We need the front of a 160 A moulded case breaker. Maintenance staff take it off to fit accessories, while the cover beneath stays screwed down. It must be finger-safe, resist flame and carry two rating labels of about 31 x 37 mm.

Heights are from the deck it sits on, positions from the centre of the case:
- The deck is 107 mm wide. Screw heads that must stay free begin at y ±52.2.
- Four posts, 7.5 mm across and 7.5 mm high, stand at x ±44.5, y ±42.5. They take 2.9 mm screws with heads 5.5 mm across and 2.4 mm high.
- The handle's surround, 26.5 x 54 mm, is central and rises to 16 mm. Around its foot the deck is built up to 10.8 mm.
- A push button 5.6 mm across stands at x −46.5, y −17, its top at 13.2 mm. Its collar is 6.8 mm across and must stay inside. The collar's guide, 11 mm square and 9.7 mm high, stands on the deck, centred at x −45.7, y −17.

It is used indoors at up to 40 °C. Moulds must open without slides. Volume is 200,000 a year.

A removable front that people touch should be tough and flame-retardant, so it is injection moulded in PC V0. It is a shell of 107 x 104 x 13 mm with 2 mm walls. At 104 mm long it ends at y ±52, just short of the screw heads that must stay free.

The inside stands 11 mm above the deck and so clears the 10.8 mm build-up. The side wall passes the button's guide with 0.3 mm to spare. The front face, at 13 mm, comes almost flush with the button.

Over each post a boss reaches down to 7.5 mm. The screw head sits in an 8 mm well, 3.5 mm below the front, with 2 mm of plastic under it. A head 2.4 mm high is thus sunk by 1.1 mm.

The central opening leaves about 0.5 mm round the surround. The button's hole is 6.2 mm, wide enough for the 5.6 mm head but too small for its collar. Two recesses 0.4 mm deep take the labels. Slots 10 mm wide and 1 mm high at the lower edge let a blade lift the cover. Everything opens front to back.

CAD program (CadQuery, mm):

```python
"""Face cover. z is measured from the back of the breaker, so the deck it sits on is at z = 66."""

from math import radians, tan
import cadquery as cq

WIDTH = 107
PITCH = 35
DECK = 66
FACE = 79
DRAFT = 0.6
WALL = 2
FACE_SEAT = 75.5
CLEAR = 3.3
FACE_L = 104
SURROUND = (26.5, 54)
PANEL = (32.5, 38.5)
PANEL_AT = (33.5, 8)
FACE_SCREW_AT = (44.5, 42.5)
BUTTON = (-46.5, -17)
BUTTON_D = 5.6


def four(x, y):
    return [(i * x, j * y) for j in (1, -1) for i in (-1, 1)]


def two(x, y):
    return [(-x, y), (x, y)]


FACE_SCREWS = four(*FACE_SCREW_AT)


def slab(places, w, l, z0, z1, r=0, slope=DRAFT):
    """Blocks of w x l at z0 that narrow by the draft toward z1."""
    plane = cq.Plane((0, 0, z0), (1, 0, 0), (0, 0, z1 - z0))
    outline = cq.Sketch().rect(w, l)
    if r:
        outline = outline.vertices().fillet(r)
    block = cq.Workplane(plane).placeSketch(outline).extrude(abs(z1 - z0), taper=slope)
    return cq.Workplane("XY").pushPoints(places).eachpoint(block.val())


def post(places, d, z0, z1, slope=DRAFT):
    """Round bosses or cored holes, d across at z0."""
    d1 = d - 2 * abs(z1 - z0) * tan(radians(slope))
    cone = cq.Solid.makeCone(
        d / 2, d1 / 2, abs(z1 - z0), cq.Vector(0, 0, z0), cq.Vector(0, 0, z1 - z0)
    )
    return cq.Workplane("XY").pushPoints(places).eachpoint(cone)


def face_body(inset):
    return (
        slab([(0, 0)], WIDTH - 2 * inset, FACE_L - 2 * inset, DECK, FACE - inset)
        .edges(">Z and |X")
        .fillet(7 - inset)
        .faces("<X or >X")
        .edges("not <Z")
        .fillet(3 - inset)
    )


def face_room():
    return (
        face_body(WALL)
        .cut(post(FACE_SCREWS, 13, FACE, FACE_SEAT - WALL, 12))
        .union(slab(four(PITCH, FACE_L / 2), 10, 6, DECK, DECK + 1))  # pry slots
    )


result = (
    face_body(0)
    .cut(face_room())
    .cut(post(FACE_SCREWS, 8, FACE, FACE_SEAT))
    .cut(post(FACE_SCREWS, 9, FACE, FACE - 0.6, 45))
    .cut(post(FACE_SCREWS, CLEAR + 0.1, FACE_SEAT, DECK))
    .cut(slab([(0, 0)], SURROUND[0] + 1, SURROUND[1] + 1, FACE, DECK, 5))
    .cut(post([BUTTON], BUTTON_D + 0.6, FACE, DECK))
    .cut(slab(two(*PANEL_AT), *PANEL, FACE, FACE - 0.4, 2.5, 50))  # rating panels
)
```
